This shaft carries the turning bell of a drone's hanging motor in two bearings, with 42 N of upward thrust at up to 4,800 rpm but no torque. Upward from the lower bearing's underside come that bearing, a 4.5 mm spacer and the upper bearing, each bearing 8 mm in bore and 6 mm wide, and their inner rings must be clamped together. The bell has an 8.00 mm bore, 8.5 mm long, whose upper face lies 1 mm below the same datum, and it must not drop off even if its press fit lets go. Motors run in rain and spray, and 2,000 shafts are needed a year.

Spray calls for stainless steel and the bearing seats for a hard surface, so the shaft is 420, turned, hardened to 48 HRC and ground on its seats.

A collar, 10.4 mm across and 1 mm thick, sits between bell and lower bearing. Thrust passes through it from one to the other at about 1.2 MPa (42 N on 35 mm²), so it never works against the press fit. The seat for the bell is 8.03 mm, 0.03 mm over its bore. Just below the bell a groove of 7.2 mm takes a wire snap ring, which holds the bell should the fit slip. If the seat ran at full size down to this groove, its hard, sharp edge would stand 0.015 mm proud of the aluminium bore all round, and shave it as it is pressed in. A taper below the seat would be lost to the groove, so the lowest 0.5 mm of the seat itself is tapered, from 8.03 mm down to 7.94 mm at the groove. That end enters the bore freely, and the 8 mm above it grip.

The top end is tapped M4 for a screw and washer that clamp both inner rings and the spacer against the collar. For that the shaft stops 0.4 mm below the upper ring's face; if it stood proud, the washer would meet the shaft and leave the rings loose.

CAD program (CadQuery, mm):

```python
"""Motor shaft. Z points up; the lower bearing's underside, from which the brief measures, lies at z = -45.5."""

import cadquery as cq

M4 = 4
SHAFT_D = 8
BEARING_W = 6
BEARING_Z = (-35, -45.5)
BELL_BOSS_Z = -55
SHAFT_GROOVE = (7.2, 0.9)
SEAT_LEAD = 0.5  # taper that leads the seat into the bell; it starts above the groove, which would cut it away
YOKE_Z = (-46.5, -29.5)
SHAFT_TOP = BEARING_Z[0] + BEARING_W - 0.4


SHAFT_PROFILE = [(SHAFT_D / 2 - 0.5, BELL_BOSS_Z - 2.4), (SHAFT_D / 2 - 0.03, BELL_BOSS_Z - 1.9), (SHAFT_D / 2 - 0.03, BELL_BOSS_Z), (SHAFT_D / 2 + 0.015, BELL_BOSS_Z + SEAT_LEAD), (SHAFT_D / 2 + 0.015, YOKE_Z[0]), (5.2, YOKE_Z[0]),
                 (5.2, BEARING_Z[1]), (SHAFT_D / 2, BEARING_Z[1]), (SHAFT_D / 2, SHAFT_TOP - 0.3), (SHAFT_D / 2 - 0.3, SHAFT_TOP)]

shaft = (
    cq.Workplane("XZ")
    .polyline([(0, SHAFT_PROFILE[0][1]), *SHAFT_PROFILE, (M4 / 2, SHAFT_TOP), (M4 / 2, SHAFT_TOP - 8.5), (1.65, SHAFT_TOP - 8.5), (1.65, SHAFT_TOP - 11), (0, SHAFT_TOP - 12)])
    .close()
    .revolve(360, (0, 0, 0), (0, 1, 0))
)
groove = (
    cq.Workplane("XY", origin=(0, 0, BELL_BOSS_Z - SHAFT_GROOVE[1]))
    .circle(SHAFT_D)
    .circle(SHAFT_GROOVE[0] / 2)
    .extrude(SHAFT_GROOVE[1])
)

result = shaft.cut(groove)
```
